At each end of a servomotor's stator, one phase's coil ends lie outside those of the other two. This part keeps them apart. Heights are from the stack's end face, radii from the axis, angles from the coil's middle.
- Outer coil end: from radius 43.5 mm outward, 3 to 18.5 mm high, 71 degrees long.
- Its two legs come inward at 30 degrees to each side. They are 8.4 mm wide and, with a pad on top, 13.35 mm high.
- Between the legs, slot linings reach radius 43.0 up to 3 mm high, and wires of other phases reach 42.75.
- From 14 mm up, the other phases pass along the whole coil, out to radius 41.6.
- 400 V between phases; 130 °C, briefly 150 °C; resin-soaked later.
- 24,000 a year.

Only half a millimetre is free between the slot linings and the outer coil, so the part must be thin and curved. I take a 0.35 mm laminate of PET film between aramid papers, cut on a steel-rule die and rolled hot to an inner radius of 43.1 mm. That leaves 0.05 mm to the coil, which the resin fills. The laminate is rated for 155 °C, so short spells at 150 °C are within its limit.

The legs are in the way low down but not higher up, which makes the blank a T. The narrow part covers 46 degrees and goes down between the legs, with about 1 mm free on each side. It stops 0.5 mm above the steel.

Above the legs, from 13.5 mm up, the part widens to 80 degrees. There it stands 3.3 mm past each end of the coil. Its top edge is at 20 mm, 1.5 mm over the coil, so a stray wire has to go round an edge to meet the other phase.

The model, in build123d:

```python
"""Outer separator. It lines the end of an outer coil, where the other two phases pass."""

from build123d import *

LINER_OUT = 3
PAPER_T = 0.35
TIERS = {"Outer": (43.5, 48.2, LINER_OUT, 18.5), "Middle": (35.7, 41.6, 14, 26.5), "Inner": (29.1, 35, 14, 26.5)}  # coil ends: radii, heights
BEND_H = 13
PAPER_PLAY = 0.05  # filled by the resin
OUTER_PAPER_R, INNER_PAPER_R = (TIERS[tier][0] - PAPER_PLAY - PAPER_T for tier in ("Outer", "Middle"))
OUTER_PAPER = [(46, 0.5, BEND_H + 0.5), (80, BEND_H + 0.5, 20)]  # tongue and wings: arc, heights


def outline(points, plane=Plane.XY):
    """A sketch through corners (u, v), or (u, v, radius) where rounded."""
    turn = sum(a[0] * b[1] - b[0] * a[1] for a, b in zip(points, points[1:] + points[:1]))
    with BuildSketch(plane) as sketch:
        Polygon(*[p[:2] for p in (points if turn > 0 else points[::-1])], align=None)
        for u, v, radius in (p for p in points if len(p) == 3):
            fillet(sketch.vertices().sort_by_distance((u, v, 0))[0], radius)
    return sketch.sketch


def band(r0, r1, h0, h1, arc, start=0):
    """A part of a ring about z."""
    with BuildPart() as solid:
        revolve(outline([(r0, h0), (r1, h0), (r1, h1), (r0, h1)], Plane.XZ.rotated((0, 0, start))), Axis.Z, arc)
    return solid.part


with BuildPart() as paper:
    for arc, h0, h1 in OUTER_PAPER:
        add(band(OUTER_PAPER_R, OUTER_PAPER_R + PAPER_T, h0, h1, arc, -arc / 2))

result = paper.part
```
